Background: a track is tightened by sliding its idler axle along slots in two side brackets. One block on the outside of each bracket guides the axle, takes its clamp bolt and is pulled by an adjusting stud. Datum: the bracket's outer face, on the axle's axis.

- Bracket: aluminium, 8 mm thick. Slot 16.4 mm wide and 86 mm long overall, with round ends that stop the block after 62 mm of travel.
- Behind the bracket, the axle's end piece has a slot 16.1 mm wide and 3 mm deep, which the block must key.
- M10 clamp bolt on the axis, 20 kN.
- M8 stud, leading aft 10 mm above the datum face, pull 2.2 kN.
- A fixed lug comes within 30 mm of the axis at the rear end of travel.
- Adjusted with sand and salt about; threads must not seize or strip.
- Yearly need: 48.

Guide, stop, key and stud anchor can all be one piece if a tongue reaches through the bracket. The tongue is 16 mm wide and 24 mm long with round ends, so it travels 86 - 24 = 62 mm. At 10.5 mm deep it passes the 8 mm bracket and enters the slot behind by 2.5 mm, without touching its floor.

The body is 40 x 26 x 20 mm. Beside the slot it bears on about 376 mm² of bracket, so 20 kN gives 53 MPa. It ends 26 mm behind the axis, 4 mm clear of the lug.

The M8 thread enters the rear face at half the body's height, on the stud's line. It is 14 mm deep and stops short of the 10.5 mm bolt hole.

It is milled from 316 stainless, tumbled and passivated. A loaded thread in salt water lasts better in it than in aluminium. But the stud is stainless too, and such a pair galls and seizes if it is turned dry. So the stud is screwed in once, with threadlocker, and stays; adjusting turns the nut at the lug, and the stud's thread there needs anti-seize paste. The clamp bolt must be slackened first and tightened again after, and it too turns stainless in stainless, in the axle's end. So each time, with the belt slack, it is taken out, wiped clean and put back with fresh threadlocker, which lubricates the thread until it sets.

The model, in build123d:

```python
"""Tension block."""

import math
from collections import namedtuple
from build123d import *

DOWN = (Align.CENTER, Align.CENTER, Align.MAX)
UNF_5_8, UNF_7_16 = 15.875, 11.11  # bulkhead threads 5/8-18 and 7/16-20
THREAD_PITCH = {3: 0.5, 4: 0.7, 5: 0.8, 6: 1, 8: 1.25, 10: 1.5, 16: 2, UNF_5_8: 1.411, UNF_7_16: 1.27}
TAP_RUNOUT = 2  # pitches of drilled hole under a blind thread
M10_HOLE = 10.5
Holes = namedtuple("Holes", "face spots d depth pitch through sink", defaults=(0, True, None))  # sink: a counterbore's diameter and depth


def tapped(face, spots, d, depth, through=False):
    return Holes(face, spots, d, depth, THREAD_PITCH[d], through)


def tap_drill(holes):
    core = holes.d - holes.pitch
    return round(core + 0.01, 1) if core < 13 else round(2 * core) / 2


def under(z=0):
    return Plane((0, 0, z), x_dir=(1, 0, 0), z_dir=(0, 0, -1))


def wall(x, y, z, facing):
    """An upright face through a point, looking along an angle counted from +x towards +y; its own y is up."""
    a = math.radians(facing)
    return Plane((x, y, z), x_dir=(-math.sin(a), math.cos(a), 0), z_dir=(math.cos(a), math.sin(a), 0))


CENTRE = [(0, 0)]
SLIDER_L = 24
SLIDER_W = 16
SLIDER_H = 10.5
BLOCK_REAR, BLOCK_FRONT, BLOCK_H, BLOCK_T = -26, 14, 26, 20
STUD_SEAT = 12
BLOCK_HOLES = [Holes(under(-SLIDER_H), CENTRE, M10_HOLE, BLOCK_T + SLIDER_H), tapped(wall(BLOCK_REAR, 0, BLOCK_T / 2, 180), CENTRE, 8, STUD_SEAT + 2)]


def drill(*tables):
    for holes in tables:
        with Locations([holes.face.location * Pos(*spot) for spot in holes.spots]):
            Cylinder(holes.d / 2, holes.depth, align=DOWN, mode=Mode.SUBTRACT)
            if holes.pitch and not holes.through:
                Cylinder(tap_drill(holes) / 2, holes.depth + TAP_RUNOUT * holes.pitch, align=DOWN, mode=Mode.SUBTRACT)
            if holes.sink:
                Cylinder(holes.sink[0] / 2, holes.sink[1], align=DOWN, mode=Mode.SUBTRACT)


with BuildPart() as block:
    with BuildSketch():
        with Locations(((BLOCK_FRONT + BLOCK_REAR) / 2, 0)):
            RectangleRounded(BLOCK_FRONT - BLOCK_REAR, BLOCK_H, 3)
    extrude(amount=BLOCK_T)
    with BuildSketch():
        SlotOverall(SLIDER_L, SLIDER_W)
    extrude(amount=-SLIDER_H)
    chamfer(block.edges().group_by(Axis.Z)[0], 0.5)
    drill(*BLOCK_HOLES)

result = block.part
```
